Three joints of a robot arm end their travel on a cast lug, and each lug needs a cushion that takes the blow from either side. The lug is 30 mm across its flanks, with 3 mm corners at the tip, and its flanks are at least 22 mm wide and 19 mm long. On the waist's lug the casting's draft widens the 30 mm to 31.2 mm at one edge. A single M6 screw enters the tip, midway between the flanks and 11 mm from one edge, through a steel bush: 10 mm across, with an 18 mm collar that stands 5.8 mm off the tip. The opposing lugs have flat faces and are placed to suit the cushion. Worst case, the waist arrives with 330 J; the arm's own spring can absorb about 200 J of that. The cushion may be scrap after such a crash, but it must stay on the lug in normal use. Grease, dust and some spatter reach it. 1,200 a year.

A blow can come from both sides, so one U-shaped piece straddles the lug: two legs to crush, joined by a back that the screw holds. Polyurethane (TPU) absorbs energy and stands grease. At 1,200 a year it is milled from sheet, which needs no mould.

The arm leaves 130 J to the cushion. Each leg is 14 mm thick; crushed by two thirds it moves 9.3 mm, so the mean force is 130 / 0.0093 ≈ 14 kN. That is an estimate to be tested. Legs are 18 mm long and 20 mm wide, inside the flank of 19 by 22 mm. The slot is 30 mm with 3 mm inner corners, to sit close on the lug; on the waist's lug the soft legs spread by up to 1.1 mm.

The back is 6 mm thick against 5.8 mm under the collar, so the screw squeezes it by 0.2 mm and stops on steel. The hole is 9.7 mm, a light grip on the 10 mm bush. The lug's flank takes the blow. The end of the back is pushed along the tip too, and passes a small part on to the bush, so the screw is renewed with the cushion.

The model, in CadQuery:

```python
"""Stop buffer."""

import cadquery as cq

STOP_LUG = 30
STOP_LUG_R = 3
BUFFER_W = 20
BUFFER_T = 14
BUFFER_LEG = 18
BUFFER_BACK = 6
STOP_HALF = STOP_LUG / 2 + BUFFER_T
STOP_BUSH_D = 10

BUFFER_HALF = [(BUFFER_BACK, STOP_HALF), (-BUFFER_LEG, STOP_HALF), (-BUFFER_LEG, STOP_LUG / 2), (0, STOP_LUG / 2)]

buffer = (
    cq.Workplane("XY")
    .polyline(BUFFER_HALF + [(u, -v) for u, v in reversed(BUFFER_HALF)])
    .close()
    .extrude(BUFFER_W)
    .edges("|Z and (not <X)")
    .fillet(STOP_LUG_R)
    .edges("|Z and <X")
    .fillet(2)
    .faces(">X")
    .workplane(centerOption="CenterOfBoundBox")
    .hole(STOP_BUSH_D - 0.3, BUFFER_BACK + 1)
)

result = buffer
```
